- Job: closes one side of a drone's electronics body, between two neighbouring arms.
- Datum: the body's upright centre axis and the top face of its bottom plate.
- Bottom plate: a flat edge 155 mm from the axis and 146 mm long, then slanting edges to two arm roots. The roots are flat faces 177 mm from the axis and 54 mm wide, at 45° either side. Two 3.4 mm holes lie 146.5 mm from the axis, 34 mm either side of the middle.
- Top plate: its upper face is at 51.5 mm; its edge lies 3 mm inside the bottom plate's. A foam gasket covers the joint.
- Arms: 35 mm tubes at 25 mm height, already in place. A 52 mm rubber ring seals each at the root face; the next panel begins at the tube's axis.
- Sun, farm chemicals, hosing down; IP55.
- 1,600 a year.

The panel has to go in after the arms, so it ends 0.2 mm short of each tube's axis and carries only half of each tube hole. It then slides in from outside. The half holes are 35.6 mm across, and the rubber ring covers the gap round the tube. It reaches 51 mm up, so the top 0.5 mm of the slit between two panels stays open, and two screws alone don't make the bottom edge watertight. The panel's edges are therefore sealed with silicone when it is screwed down.

I mould it in ASA, which stands sunlight better than ABS. The wall is 1.8 mm. It follows the bottom plate's edge and stands 51.5 mm high, level with the top plate, so one flat gasket can seal over both. That leaves 1.2 mm between the wall's inside and the top plate's edge along the flat.

A foot 88 mm long reaches 14 mm in from the outer face and lies on the bottom plate, over its two holes. It tapers slightly, to leave the mould. Its 3.4 mm screw holes run across the mould's pull, so they are drilled in a jig, which is cheaper than slides. Two shallow grooves run up the outside near the ends of the flat.

The model, in CadQuery:

```python
"""Side panel."""

import math

import cadquery as cq

ARM_ANGLES = (45, 135, 225, 315)
BODY_FLAT, BODY_FLAT_HALF = 155, 73
ROOT_R, ROOT_HALF = 177, 27
BODY_GAP = 50
TOP_T = 1.5
PANEL_WALL, PANEL_H, PANEL_FOOT, PANEL_SCREW_X, PANEL_SCREW_IN = 1.8, BODY_GAP + TOP_T, 14, 34, 8.5
PANEL_SEAM_X, PANEL_SEAM = 69, (1.6, 0.5)
M3_FREE = 3.4
INNER_D = 35


def spin(point, angle):
    x, y = point
    c, s = math.cos(math.radians(angle)), math.sin(math.radians(angle))
    return (x * c - y * s, x * s + y * c)


def both(points):
    """Half an outline, completed by its mirror image in x."""
    return [*points, *[(-x, y) for x, y in reversed(points)]]


PANEL_SCREWS = [(x, PANEL_SCREW_IN - BODY_FLAT) for x in (-PANEL_SCREW_X, PANEL_SCREW_X)]


def panel_line(inset):
    """The wall between two arm roots, seen from above."""
    root = ROOT_R - inset
    return both([
        spin((root, -0.2), -45),
        spin((root, inset / 4 - ROOT_HALF), -45),
        (BODY_FLAT_HALF - inset / 6, inset - BODY_FLAT),
    ])


def panel_seam(x):
    """The section of a seam between the flat of a panel and its wings."""
    wide, deep = PANEL_SEAM
    return [(x - wide / 2, -BODY_FLAT), (x - wide / 4, deep - BODY_FLAT), (x + wide / 4, deep - BODY_FLAT), (x + wide / 2, -BODY_FLAT)]


panel = cq.Workplane("XY").polyline(panel_line(0) + panel_line(PANEL_WALL)[::-1]).close().extrude(PANEL_H)

foot = cq.Plane(origin=(0, PANEL_WALL - BODY_FLAT, PANEL_WALL / 2), xDir=(1, 0, 0), normal=(0, 1, 0))
panel = panel.union(cq.Workplane(foot).rect(2 * 44, PANEL_WALL).extrude(PANEL_FOOT - PANEL_WALL, taper=0.6))

for angle in ARM_ANGLES[2:]:
    arm = cq.Plane(origin=(0, 0, BODY_GAP / 2), xDir=(0, 0, 1), normal=(*spin((1, 0), angle), 0))
    panel = panel.cut(cq.Workplane(arm).circle((INNER_D + 0.6) / 2).extrude(ROOT_R + 5))

for x in (-PANEL_SEAM_X, PANEL_SEAM_X):
    panel = panel.cut(cq.Workplane("XY").polyline(panel_seam(x)).close().extrude(PANEL_H))

panel = panel.cut(cq.Workplane("XY").pushPoints(PANEL_SCREWS).circle(M3_FREE / 2).extrude(5, both=True))

result = panel
```
